- Main plate of a small indoor robot car, 0.93 kg loaded. Datum: middle of the axle in plan; x aft, y right, mm.
- Two gear motors lie against its underside. Each hangs from two flat hangers, 13 x 3 in section, at x 20.5, y ±28.7 and ±50.5. The outer ones come in from the side with the motor. The hangers absorb 0.5 of plate thickness error each way. The motor's upper bolt ends in an M3 lock nut, 4 thick, on the inner hanger's inboard face at y ±27.2, with its axis 2.5 below the plate. The nut is let down from above, held by its flats.
- Tyres: 70 across, centred on x 0, inner faces at y ±54.5.
- M3 points: sensor head x -79.5 and -47.5, y ±14.3; driver board x 33 and 85, y ±24.5; caster x 102 and 126, y ±15; cell holder x 111, y ±25; upper deck (116, ±48) and (55, 48).
- Screwdriver access from below at (-59, 0) and (77, -6.9).
- Motor leads come up near x 76, y ±43.
- Pupils add small sensors along the nose, in adjustable positions.
- 3,000 a year.

The hangers decide the sheet. They absorb 0.5 mm of error; extruded acrylic 5 mm thick varies by 0.25 mm, while cast sheet can vary by 0.9 mm. Laser cutting makes all the openings in one pass without a tool.

The inner hangers get slots of 13.3 x 3.3 mm. The outer ones get notches open to the edge, with 0.8 mm chamfers to lead them in. That makes the waist 104 mm wide and leaves 2.5 mm to each tyre. Ahead of the tyres the plate widens into two wings, which carry slanted slots for the added sensors; a straight slot crosses the nose between them.

Strength is no issue. The whole 9.1 N halfway between axle and caster gives 9.1 x 114 / 4 = 260 N mm. Across the motor slots 74 mm of width is left, so the stress is 260 / (74 x 5² / 6) = 0.8 MPa.

M3 holes are 3.6 mm. An 18 mm hole under the head lets a screwdriver up.

The part in build123d (millimetres):

```python
"""Chassis."""

import math
from build123d import *

GEARBOX_H, GEARBOX_T = 22.5, 18.8
BOLT_X = 20.5
TYRE_D = 70
AXLE_Z = TYRE_D / 2
PLATE_T = 5  # extruded sheet, +-0.25 to ISO 7823-2
PLATE_Z = AXLE_Z + GEARBOX_H / 2
TOP = PLATE_Z + PLATE_T
WAIST, NOSE_X, NOSE_R, WING_X, WING_Y = 52, -84.5, 150, -50, 76.5
TAIL_X, TAIL_R = 133, 110
PLATE_HOLE = 3.6  # about the least that the beam cuts in this thickness
TAB_T = 3
TAB_W = 13
TAB_PLAY = 0.3
GEARBOX_Y = WAIST - TAB_T - GEARBOX_T  # inner face
TAB_Y = (GEARBOX_Y - TAB_T / 2, WAIST - TAB_T / 2)
CROSS_AT = (-3, 22.5)
SENSOR_SLOT, SENSOR_SLOT_TURN = (-63, 52), 60
SPARE_HOLES = [(-73, 46), (-65.5, 24), (-54, 54), (-69, 54.5), (-64, 61.5), (-39.5, 43), (-33.5, 41), (-26, 25), (39, 46.5), (45, 46.5), (60.5, 39)]
MIDDLE_HOLES = [(-18, 0), (-2, 0), (12.5, 0)]
WIRE_SLOT_X, WIRE_SLOT_Y, SLOT_STEP = 76, 43, 8.5
SHORT_POST = 10
TALL_POST = 40
NUT_H = 2.4
LOCK_NUT_H = 4
PCB = 1.6
DECK_T = 2.6
DECK_Z = TOP + TALL_POST
DECK_TOP = DECK_Z + DECK_T
DECK_POSTS = [(116, -48), (116, 48), (55, 48)]
UPPER_Z = DECK_TOP + SHORT_POST  # underside of the controller and the display
ACCESS_D = 5
DRIVER = Location((59, 0, TOP + SHORT_POST))
DRIVER_HOLES = (52, 49)
SINK_FINS = (3.4, 10.3)
SINK_CHANNEL = sum(SINK_FINS) / 2
LCD = Location((83, 0, UPPER_Z + PCB), (0, 0, 90))
LCD_TRIMMER = (-SINK_CHANNEL, 6, -5.7)
HOLDER = Location((111, 0, TOP + NUT_H), (0, 0, 90))
HOLDER_BOLTS = 50
CASTER_X = 114
CASTER_HOLES = (24, 30)
PAN_X = -59
BASE_HOLES = (32, 28.6)
BASE_SHIFT = -4.5
SIDES = (-1, 1)


def both_sides(points):
    return [(x, side * y) for x, y in points for side in SIDES]


def grid(pitches, place=Location()):
    return [tuple((place * Pos(a * pitches[0] / 2, b * pitches[1] / 2)).position)[:2] for a in SIDES for b in SIDES]


HEAD_POSTS = grid(BASE_HOLES, Pos(PAN_X + BASE_SHIFT, 0))
DRIVER_POSTS = grid(DRIVER_HOLES, DRIVER)
CASTER_POSTS = grid(CASTER_HOLES, Pos(CASTER_X, 0))
HOLDER_SCREWS = both_sides([(HOLDER.position.X, HOLDER_BOLTS / 2)])
TRIMMER_AT = tuple((LCD * Pos(LCD_TRIMMER)).position)[:2]

shoulder = (NOSE_X + NOSE_R - math.sqrt(NOSE_R ** 2 - WAIST ** 2), WAIST)
corner = (TAIL_X - TAIL_R + math.sqrt(TAIL_R ** 2 - WAIST ** 2), WAIST)
with BuildPart() as chassis:
    with BuildSketch() as plan:
        with BuildLine():
            nose = RadiusArc((NOSE_X, 0), shoulder, NOSE_R)
            TangentArc(shoulder, (WING_X, WING_Y), tangent=nose % 1)
            Polyline((WING_X, WING_Y), (WING_X, WAIST), corner)
            RadiusArc(corner, (TAIL_X, 0), TAIL_R)
            mirror(about=Plane.XZ)
        make_face()
        fillet(plan.vertices().filter_by(lambda v: abs(v.X - corner[0]) < 0.01), 5)
        fillet(plan.vertices().filter_by(lambda v: abs(v.Y) > WING_Y - 0.01), 1)
        with Locations(*both_sides([(BOLT_X, y) for y in TAB_Y])):  # slots and notches for the motor tabs
            Rectangle(TAB_W + TAB_PLAY, TAB_T + TAB_PLAY, mode=Mode.SUBTRACT)
        chamfer(plan.vertices().filter_by(lambda v: abs(abs(v.Y) - WAIST) < 0.01 and abs(v.X - BOLT_X) < TAB_W), 0.8)  # leads the outer tabs in
        with Locations(*both_sides([(BOLT_X, TAB_Y[0] - (TAB_T + LOCK_NUT_H) / 2)])):  # lets the upper nut down, with the jaws that hold its flats
            Rectangle(TAB_W - 1.5, LOCK_NUT_H + 2 * TAB_PLAY, mode=Mode.SUBTRACT)
        with Locations(*both_sides([CROSS_AT])):  # openings for encoder discs
            Rectangle(20.5, 6, mode=Mode.SUBTRACT)
            Rectangle(7, 14, mode=Mode.SUBTRACT)
        with Locations((28, 0)):
            Rectangle(13.5, 9, mode=Mode.SUBTRACT)
        with Locations(*both_sides([(-49, 25.5 + k * SLOT_STEP) for k in range(3)])):
            Rectangle(8.5, 4, mode=Mode.SUBTRACT)
        with Locations(*both_sides([(WIRE_SLOT_X + k * SLOT_STEP, WIRE_SLOT_Y) for k in range(3)])):
            Rectangle(4.5, 8.5, mode=Mode.SUBTRACT)
        with Locations(*both_sides([(66.5, 20)])):
            SlotOverall(13, PLATE_HOLE, rotation=90, mode=Mode.SUBTRACT)
        with Locations((-72, 0)):  # sensor slots along the nose
            SlotOverall(68, PLATE_HOLE, rotation=90, mode=Mode.SUBTRACT)
        for side in SIDES:
            with Locations((SENSOR_SLOT[0], side * SENSOR_SLOT[1])):
                SlotOverall(33, PLATE_HOLE, rotation=side * SENSOR_SLOT_TURN, mode=Mode.SUBTRACT)
        with Locations((-54.5, 0)):  # reaches the horn's screw
            Circle(9, mode=Mode.SUBTRACT)
        with Locations(TRIMMER_AT):  # lets a screwdriver up to the display's contrast trimmer
            Circle(ACCESS_D / 2, mode=Mode.SUBTRACT)
        with Locations(*both_sides([(-20.5, 34), (30.5, 15)])):
            Circle(2.25, mode=Mode.SUBTRACT)
        with Locations(*HEAD_POSTS, *DRIVER_POSTS, *CASTER_POSTS, *HOLDER_SCREWS, *MIDDLE_HOLES, *both_sides([*DECK_POSTS[1:], *SPARE_HOLES])):
            Circle(PLATE_HOLE / 2, mode=Mode.SUBTRACT)
    extrude(amount=PLATE_T)

result = chassis.part
```
